- Ties the left wall of a removable plastic cover to the steel deck of a bench dispenser.
- Datum: the wall's inner face at deck level; x into the machine, y forward from the deck's rear edge, z up.
- The wall leans 1° inward as it rises. Two M3 screws come through it from outside at y 45 and 165, z 17; nobody can hold a nut behind it.
- The deck has M3 threads at x 13, y 75 and 135.
- A circuit board overhangs from x 17.5, with its underside at z 8.5. Its posts begin at x 20.4, at y 55 and 165.
- Worst load: someone lifts the 6 kg machine by its cover, which puts about 30 N upward on this part.
- Dry, 15 to 40 °C. 400 a year.

Two faces have to be joined, one flat and one leaning 1°. A single bend in 2 mm aluminium sheet does it. The upright leans with the wall, so the screws pull the cover flat against it and do not distort the plastic.

The angle is 140 mm long and spans both pairs of screws. Its upright is 25 mm high and has two 4.2 mm holes for clinched M3 nuts, since nobody can reach behind the wall. The foot is 18 mm wide. It ends 2.4 mm short of the board's posts and lies under the board.

Strength is ample. At the foot's screw line, 30 N x 13 mm over a section modulus of 89 mm³ gives 4.4 MPa on average.

All holes lie clear of the bend, so they can be cut in the flat blank and stay round.

The model, in FreeCAD:

```python
"""Cover angle."""

import math
import FreeCAD as App
import Part
from FreeCAD import Vector

BRACKET = 2
M3_CLEAR = 3.4
CLINCH_HOLE = {3: 4.2, 4: 5.4}
COVER_X0 = 1.5
WALL = 3
DRAFT = 1
LEFT_HOLES = (45, 165)
LEFT_HOLE_Z = 17
LEAN = math.tan(math.radians(DRAFT))
WEB_FOOT = 18
ANGLE_X, ANGLE_H, ANGLE_SCREWS = COVER_X0 + WALL, 25, [(17.5, 75), (17.5, 135)]
Z = Vector(0, 0, 1)


def holes(d, places, way):
    """Drills through the sheet from places on its outer face, along way."""
    return [Part.makeCylinder(d / 2, 3 * BRACKET, place - way * BRACKET, way) for place in places]


def round_bend(shape, radius, x, z):
    """Rounds the long edge that runs along y through x, z."""
    edges = [e for e in shape.Edges
             if e.Length > WEB_FOOT + ANGLE_H
             and math.hypot(e.CenterOfMass.x - x, e.CenterOfMass.z - z) < 0.01]
    return shape.makeFillet(radius, edges)


LEFT_SEATS = [Vector(LEFT_HOLE_Z * LEAN, y, LEFT_HOLE_Z) for y in LEFT_HOLES]

# The section of bent sheet, with sharp corners
lean = math.radians(DRAFT)
inner_x = BRACKET * LEAN + BRACKET / math.cos(lean)
y0 = LEFT_HOLES[0] - 10
corners = [
    (ANGLE_H * LEAN, ANGLE_H),
    (0, 0),
    (WEB_FOOT, 0),
    (WEB_FOOT, BRACKET),
    (inner_x, BRACKET),
    (ANGLE_H * LEAN + BRACKET * math.cos(lean), ANGLE_H - BRACKET * math.sin(lean)),
]
points = [Vector(x, y0, z) for x, z in corners]
section = Part.Face(Part.makePolygon(points + points[:1]))

angle = section.extrude(Vector(0, LEFT_HOLES[1] - LEFT_HOLES[0] + 20, 0))
angle = round_bend(angle, BRACKET, inner_x, BRACKET)
angle = round_bend(angle, 2 * BRACKET, 0, 0)
angle = angle.cut(
    holes(CLINCH_HOLE[3], LEFT_SEATS, Vector(1, 0, -LEAN))
    + holes(M3_CLEAR, [Vector(x - ANGLE_X, y, 0) for x, y in ANGLE_SCREWS], Z)
)

result = angle
Part.show(result)
```
